This pulley drives the hollow input of a strain-wave reducer in a robot's elbow, with cables running through its middle. The input tube is 56 mm outside and 44 inside, with four M3 threads on a 50 mm circle in its end face, which stands 8 mm out of the reducer's fixed case. Measured back from that face, a 9 mm wide HTD 5M belt of 365 mm runs centred at 5.5 mm, from a 26-tooth motor pulley 97 mm away that can move 2 mm either way; a reduction of about 1.6 is wanted. A fixed funnel begins at 14 mm, on two 5.5 mm hexagon standoffs on an 84 mm circle. A sleeve with a 43.5 mm collar is pushed through from behind, and the belt must go on from behind too. The peak is 2 N m, at up to 2,800 rpm; 300 a year.

With this belt and centre distance, 42 teeth fit and give 42/26 = 1.62. The tooth tips are then 65.7 mm across, so belt and standoffs stay about 4 mm apart.

I turn the pulley from 6061 bar, mill the tooth gaps to the HTD form, then tumble and anodise it against belt wear. It has no flanges: the belt slides on sideways from behind. The toothed part is 13 mm long for a 9 mm belt, and ends 2 mm short of the funnel.

A 56 mm socket, 3 mm deep, centres the pulley on the input's outside. Its last 2 mm lie in a 60 mm lip, below the tooth roots, so the cutter runs out freely. The bore is 44 mm and lets the sleeve's collar pass. Four M3 screws go through an 8.5 mm web, and their 3 mm heads lie in a recess 3.5 mm deep, clear of the funnel. Between that recess and the tooth roots 2.4 mm of metal is left.

The model, in build123d:

```python
"""Hollow pulley. Its axis is z: the input's end face lies at z = 124, and the funnel is on the side toward z = 0."""

import math
from typing import NamedTuple
from build123d import *

X, Y, Z = Vector(1, 0, 0), Vector(0, 1, 0), Vector(0, 0, 1)
CUT = Mode.SUBTRACT


def on_xy(z):
    return Plane.XY.offset(z)


def facing(origin, out, across=None):
    """A frame at origin with its z along out and its x along across."""
    return Location(Plane(origin, across or (Y if abs(out.X) > 0.9 else X), out))


def along_x(y=0, z=0):
    return facing((0, y, z), X)


def polar(radius, angle, centre=(0, 0)):
    return centre[0] + radius * math.cos(math.radians(angle)), centre[1] + radius * math.sin(math.radians(angle))


def ring(pcd, count, first=0):
    return [polar(pcd / 2, first + 360 * k / count) for k in range(count)]


def bow(radius, start, end, centre=(0, 0), count=2):
    """Rounded corners that together make one arc from the angle start to the angle end."""
    step = (end - start) / count
    return [(*polar(radius / math.cos(math.radians(step / 2)), start + step * (k + 0.5), centre), radius) for k in range(count)]


class Holes(NamedTuple):
    """A pattern of holes: spots on a face whose z points out of the metal. A depth is the thread's where they are tapped."""
    face: Location
    spots: list
    d: float
    depth: float
    through: bool = False
    pitch: float = 0

    def at(self, lift=0):
        return [self.face * Pos(u, v, lift) for u, v in self.spots]

    @property
    def lead(self):
        return self.pitch or PITCH[self.d]

    @property
    def core(self):
        return math.ceil(round((self.d - self.lead) * 10, 3)) / 10


def back(frame, z=0):
    """The frame turned over about its x, at its own height z."""
    return frame * Pos(0, 0, z) * Rot(180, 0, 0)


PITCH = {3: 0.5, 4: 0.7, 5: 0.8, 6: 1.0, 8: 1.25, 10: 1.5, 12: 1.75, 14: 2.0}  # ISO 261
CLEARANCE = {3: 3.4, 4: 4.5, 5: 5.5, 6: 6.6, 8: 9, 10: 11, 14: 15.5}  # ISO 273
LEAD_IN = 0.5
J4_Z = 140
FLOOR = Location()


class Wave(NamedTuple):
    """A strain-wave unit with its crossed-roller bearing. z = 0 is the seat of its flange and the output looks to +z."""
    size: int
    ratio: int
    grams: int
    flange: tuple  # diameter, from, to
    spigot: tuple  # diameter, from, to
    output: tuple  # diameter, face
    shaft: tuple  # outside, bore, end of the input
    case_pcd: float
    case_screw: tuple
    out_pcd: float
    out_screws: int
    out_screw: tuple
    dowel: tuple  # radius, angle, length


WAVE_J4 = Wave(25, 50, 1750, (110, -8, 0), (88, 0, 30), (70, 38), (56, 44, -16), 98, (4, 16), 54, 8, (5, 20), (29, 22.5, 12))
J4_AXIS = along_x(0, J4_Z)
J4_SEAT = J4_AXIS * Pos(0, 0, 140)


class Pulley(NamedTuple):
    """An HTD pulley."""
    pitch: float
    teeth: int

    @property
    def r(self):
        return round(self.teeth * self.pitch / math.pi / 2 - {3: 0.38, 5: 0.57}[self.pitch], 2)


GROOVE, GROOVE_FLARE = {3: (1.28, 0.91, 0.3), 5: (2.16, 1.56, 0.48)}, 7  # JB/T 7512.2 tooth gaps, by pitch: depth, root radius, tip radius; the flank's angle
J4_LARGE = Pulley(5, 42)
J4_PULLEY_X = (112, 125, 127)
J4_PULLEY_PCD = 50
J4_PULLEY_RECESS = (56.5, J4_PULLEY_X[0] + 3.5)  # the screws' heads lie below the face: diameter and floor
J4_INPUT_X = J4_SEAT.position.X + WAVE_J4.shaft[2]
J4_PULLEY_SCREWS = Holes(back(FLOOR, J4_PULLEY_RECESS[1]), ring(J4_PULLEY_PCD, 4, 45), CLEARANCE[3], J4_INPUT_X - J4_PULLEY_RECESS[1], True)


def grown(corners, by):
    """The corners (u, v, radius) of an outline that lies by further out."""
    points = [Vector(c[0], c[1]) for c in corners]
    turn = math.copysign(1, sum(a.cross(b).Z for a, b in zip(points, points[1:] + points[:1])))
    moved = []
    for k, corner in enumerate(corners):
        a, b = (points[k] - points[k - 1]).normalized(), (points[(k + 1) % len(points)] - points[k]).normalized()
        point = points[k] + (a + b).cross(Z) * (turn * by / (1 + a.dot(b)))
        radius = corner[2] if len(corner) > 2 else 0
        moved.append((point.X, point.Y, radius and max(radius + by * math.copysign(1, a.cross(b).Z * turn), min(radius, 0.5))))
    return moved


def outline(corners, plane=Plane.XY, grow=0):
    """A sketch through corners (u, v) or (u, v, radius)."""
    corners, runs = grown(corners, grow), []
    points = [Vector(c[:2]) for c in corners]
    for k, (point, corner) in enumerate(zip(points, corners)):
        a, b = (points[k - 1] - point).normalized(), (points[(k + 1) % len(points)] - point).normalized()
        half, radius = math.radians(a.get_angle(b)) / 2, corner[2]
        reach = radius / math.tan(half)
        runs.append([point + a * reach, point + (a + b).normalized() * (radius / math.sin(half) - radius), point + b * reach] if radius else [point])
    with BuildSketch(plane) as sketch:
        with BuildLine():
            for before, run in zip(runs[-1:] + runs, runs):
                if (run[0] - before[-1]).length > 1e-5:
                    Line(before[-1], run[0])
                if len(run) > 1:
                    ThreePointArc(*run)
        make_face()
    return sketch.sketch


def turned(profile, frame=FLOOR, mode=Mode.ADD):
    """Revolves a profile of (radius, station) corners about the z of a frame."""
    axis = Plane(frame)
    revolve(outline(profile, Plane(axis.origin, axis.x_dir, -axis.y_dir)), Axis(axis.origin, axis.z_dir), mode=mode)


def drilled(holes, d=None, depth=None, above=1):
    """Cuts the holes, or a counterbore of another diameter and depth over them."""
    depth = depth or holes.depth
    with Locations(holes.at(-depth)):
        Cylinder((d or holes.d) / 2, depth + above, align=(Align.CENTER, Align.CENTER, Align.MIN), mode=CUT)


def tooth_gap(pulley, angle=0):
    """The rounded corners of the gap at that angle, counter-clockwise: tip, root, tip, and the land up to the next gap."""
    (depth, root, tip), flare = GROOVE[pulley.pitch], GROOVE_FLARE
    centre = pulley.r - depth + root
    half = flare + math.degrees(math.asin((root + tip - centre * math.sin(math.radians(flare))) / (pulley.r - tip)))
    return [*bow(tip, angle - half, angle + 90 - flare, polar(pulley.r - tip, angle - half), 1),
            *bow(root, angle - 90 - flare, angle - 270 + flare, polar(centre, angle)),
            *bow(tip, angle - 90 + flare, angle + half, polar(pulley.r - tip, angle + half), 1),
            *bow(pulley.r, angle + half, angle + 360 / pulley.teeth - half, count=1)]


def cut_grooves(pulley, start, end):
    with BuildSketch(on_xy(start)) as gaps:
        Circle(pulley.r + 1)
        add(outline([corner for k in range(pulley.teeth) for corner in tooth_gap(pulley, 360 * k / pulley.teeth)]), mode=CUT)
    extrude(gaps.sketch, end - start, mode=CUT)


def stepped(steps, inside=False):
    """A profile through steps (diameter, from, to), with a lead-in on every corner that stands out; a step may end in its own size of lead-in."""
    points, way = [], -1 if inside else 1
    for k, (d, start, end, *lead_in) in enumerate(steps):
        before, after = (steps[n][0] if 0 <= n < len(steps) else -way * 1e3 for n in (k - 1, k + 1))
        r, size = d / 2, lead_in[0] if lead_in else min(LEAD_IN, (end - start) / 3)
        first, last = (way * (d - other) > 3 * size for other in (before, after))
        points += [(r - way * size, start), (r, start + size)] if first else [(r, start)]
        points += [(r, end - size), (r - way * size, end)] if last else [(r, end)]
    return points


def spindle(outside, bore=()):
    """Revolves a turned piece from its steps."""
    inner = stepped(bore, True)[::-1] if bore else [(0, outside[-1][2]), (0, outside[0][1])]
    turned(stepped(outside) + inner)


PULLEY_STEPS = ([(2 * J4_LARGE.r, *J4_PULLEY_X[:2]), (WAVE_J4.shaft[0] + 4, *J4_PULLEY_X[1:])],
                [(J4_PULLEY_RECESS[0], J4_PULLEY_X[0], J4_PULLEY_RECESS[1]), (WAVE_J4.shaft[1], J4_PULLEY_RECESS[1], J4_INPUT_X, 0.3),
                 (WAVE_J4.shaft[0], J4_INPUT_X, J4_PULLEY_X[2])])

with BuildPart() as pulley:
    spindle(*PULLEY_STEPS)
    cut_grooves(J4_LARGE, *J4_PULLEY_X[:2])
    drilled(J4_PULLEY_SCREWS)

result = pulley.part
```
